Each end of a motor's stator core needs a part that carries the wire around the teeth and keeps it off the steel. Measure z outward from the core's end face.

The core has a 76 mm bore and twelve teeth, 10.5 mm wide, at 0°, 30° and so on. The slots between them have 3 mm mouths, and floors 55.5 mm from the axis, measured along each tooth. Inward of 40.5 mm, measured likewise, the teeth flare into tips, whose backs slope to 39.2 mm from the axis at the mouths. Six 3 mm holes lie on a 118 mm circle, from 0°. Slot linings stand out to z = 6, and the wire must turn above them. Each coil lies between radii 41 and 55 mm: 25 turns of two 1.12 mm wires, wound under tension.

The rotor, 74.8 mm across, passes through. The surrounding bore is 126 mm at its narrowest. At one end, a wiring ring rests on the rim at z = 11; three tabs, 6 mm wide and 3 mm long, drop into it at radius 60.5 mm, at 30°, 150° and 270°.

600 V link, about 100 °C. Both ends take the same part: 10,000 a year.

Twelve wire supports on one plate are a moulding job. PBT-GF30 V0 is stiff enough for winding tension, insulates and resists flame. All walls draw in one direction.

A 2 mm plate with the slots cut through covers the core's face. On each tooth stands a saddle 7.2 mm high: 6 mm to clear the slot lining, plus 1.2 mm for the rounded edge over which the wire turns. The saddles are hollow from below, with walls of about 2 mm, to avoid thick sections that sink.

A guard 12 mm high at the inner end of each saddle keeps loose turns off the rotor. The outer rim is 123 mm across, 2 mm thick and 11 mm high. Its three notches are 6.15 mm wide for the ring's tabs.

Six 2.6 mm pegs enter the 3 mm holes with 0.2 mm of room all round, which covers hole scatter and moulding shrinkage.

The plate's slots need room too: if they matched the core's, a plate that sits 0.2 mm off would jut 0.2 mm into them and could catch the linings as they are pushed through. So the slots are larger than the core's by at least 0.3 mm on every side. The guards are 9.9 mm wide to suit, the saddles 9.7 mm and the hollows 5.9 mm, which keeps the saddles' side walls at 1.9 mm. Over the tooth tips, the plate narrows to 0.6 mm at the slots' mouths, where no wire bears on it.

CAD program (FreeCAD, mm):

```python
"""End insulator."""

import FreeCAD as App
import Part
from FreeCAD import Vector
from math import cos, radians, sin, tan

STATOR_BORE = 76
TEETH, TOOTH_W, SLOT_MOUTH = 12, 10.5, 3
TIP_TOP, FLANK_START, SLOT_FLOOR, SLOT_R = 39.2, 40.5, 55.5, 1
PEG_CIRCLE = 118
PEG_D = 2.6
PEGS = 6
SLOT_ROOM = 0.3  # the pegs let the plate sit 0.2 off, and it must stay clear of the linings
PLATE_TOOTH_W = TOOTH_W - 2 * SLOT_ROOM
CUFF = 6  # liners and wedges pass each end of the stack by this: the creepage path from winding to core
INSULATOR_D, INSULATOR_T, INSULATOR_H, GUARD_H, SADDLE_R = 123, 2, 11, 12, 1.2
SADDLE_H = CUFF + SADDLE_R
COIL_START = 41
TAB_ANGLES, TAB_W, TAB_L, TAB_PLAY = (30, 150, 270), 6, 3, 0.15


def polar(radius, angle):
    return radius * cos(radians(angle)), radius * sin(radians(angle))


def turned(point, angle):
    c, s = cos(radians(angle)), sin(radians(angle))
    return point[0] * c - point[1] * s, point[0] * s + point[1] * c, *point[2:]


def rising(height, angle):
    """How far a drafted wall of that height leans."""
    return height * tan(radians(angle))


def outline(points, z=0):
    """A closed outline; a third number rounds that corner."""
    corners = [Vector(p[0], p[1], z) for p in points]
    count = len(points)
    bends = []
    for i, corner in enumerate(corners):
        radius = points[i][2] if len(points[i]) > 2 else 0
        if not radius:
            bends.append((corner,))
            continue
        before = (corners[i - 1] - corner).normalize()
        after = (corners[(i + 1) % count] - corner).normalize()
        middle = (before + after).normalize()
        half = before.getAngle(after) / 2
        reach = radius / tan(half)
        bends.append((corner + before * reach, corner + middle * (radius / sin(half) - radius), corner + after * reach))
    edges = []
    for i, bend in enumerate(bends):
        if len(bend) == 3:
            edges.append(Part.Arc(*bend).toShape())
        edges.append(Part.LineSegment(bend[-1], bends[(i + 1) % count][0]).toShape())
    return Part.Wire(edges)


def rectangle(x, length, width, radius, z):
    """A rectangle centred on (x, 0), with rounded corners if it has a radius."""
    a, b = length / 2, width / 2
    return outline([(x - a, -b, radius), (x + a, -b, radius), (x + a, b, radius), (x - a, b, radius)], z)


def tapered(x, length, width, radius, z, height, angle):
    """A drafted block on a rectangle; it narrows upwards if the angle is positive."""
    inset = rising(height, angle)
    top_radius = radius - inset if radius else 0
    bottom = rectangle(x, length, width, radius, z)
    top = rectangle(x, length - 2 * inset, width - 2 * inset, top_radius, z + height)
    return Part.makeLoft([bottom, top], True, True)


def around(shape, angles):
    """Copies of a shape, turned about the Z axis."""
    return [shape.rotated(Vector(0, 0, 0), Vector(0, 0, 1), a) for a in angles]


HALF_SLOT = 180 / TEETH


def slot_side():
    """One side of a slot in the plate that lies along +x, with room round the core's: mouth, tip, flank and floor."""
    floor = SLOT_FLOOR + SLOT_ROOM
    return [(TIP_TOP - SLOT_ROOM, -SLOT_MOUTH / 2 - SLOT_ROOM), turned((FLANK_START - SLOT_ROOM, PLATE_TOOTH_W / 2), -HALF_SLOT), turned((floor, PLATE_TOOTH_W / 2), -HALF_SLOT), (floor / cos(radians(HALF_SLOT)), 0)]


def slot(angle):
    tip, flank, corner, apex = slot_side()
    side = [(STATOR_BORE / 2 - 1.5, tip[1], 0.3), (*tip, 0.3), (*flank, SLOT_R), (*corner, SLOT_R)]
    return [turned(p, angle) for p in (*side, (*apex, SLOT_R), *[(x, -y, r) for x, y, r in reversed(side)])]


SLOTS = [slot(HALF_SLOT * (2 * k + 1)) for k in range(TEETH)]
PEG_PLACES = [polar(PEG_CIRCLE / 2, 360 / PEGS * k) for k in range(PEGS)]
TOOTH_ANGLES = [360 / TEETH * k for k in range(TEETH)]
GUARD_X = COIL_START - 1.6
SADDLE_X, SADDLE_L = (GUARD_X + SLOT_FLOOR) / 2, SLOT_FLOOR - GUARD_X

outer = INSULATOR_D / 2
lean = rising(INSULATOR_H - INSULATOR_T, 1)

# the wire turns over a hollow saddle, and a guard keeps it off the rotor
saddle_lean = rising(SADDLE_H - INSULATOR_T, 1)
saddle_w = PLATE_TOOTH_W - 0.2
saddle = Part.makeWedge(
    GUARD_X, INSULATOR_T, -saddle_w / 2, -saddle_w / 2 + saddle_lean, GUARD_X + saddle_lean,
    SLOT_FLOOR, SADDLE_H, saddle_w / 2, saddle_w / 2 - saddle_lean, SLOT_FLOOR - saddle_lean,
)
saddle = saddle.rotated(Vector(0, 0, 0), Vector(1, 0, 0), 90)
shoulders = [e for e in saddle.Edges if abs(e.CenterOfMass.z - SADDLE_H) < 0.01 and abs(e.CenterOfMass.y) > 1]
saddle = saddle.makeFillet(SADDLE_R - 0.1, shoulders)
guard = tapered(GUARD_X, 1.8, PLATE_TOOTH_W, 0.5, INSULATOR_T, GUARD_H - INSULATOR_T, 1)
tooth = saddle.fuse(guard).removeSplitter()

plate = Part.makeCylinder(outer, INSULATOR_T).cut(Part.makeCylinder(STATOR_BORE / 2 + 0.3, INSULATOR_T))
plate = plate.cut([Part.Face(outline(points)).extrude(Vector(0, 0, INSULATOR_T)) for points in SLOTS])

rim_base = Vector(0, 0, INSULATOR_T)
rim = Part.makeCone(outer, outer - lean, INSULATOR_H - INSULATOR_T, rim_base)
rim = rim.cut(Part.makeCone(outer - 2, outer - 2 + lean, INSULATOR_H - INSULATOR_T, rim_base))

insulator = plate.fuse([rim] + around(tooth, TOOTH_ANGLES)).removeSplitter()

hollow = tapered(SADDLE_X - 0.5, SADDLE_L - 3, PLATE_TOOTH_W - 2 * INSULATOR_T, 1, 0, SADDLE_H - INSULATOR_T, 1)
insulator = insulator.cut(around(hollow, TOOTH_ANGLES))

# notches for the wiring ring's tabs
notch = tapered(outer - 1, 4, TAB_W + TAB_PLAY, 0, INSULATOR_H - TAB_L - 0.5, TAB_L + 1, -1)
insulator = insulator.cut(around(notch, TAB_ANGLES))

pegs = [Part.makeCylinder(PEG_D / 2, 2.5, Vector(x, y, -2.5)) for x, y in PEG_PLACES]
insulator = insulator.fuse(pegs).removeSplitter()

result = insulator
Part.show(result)
```
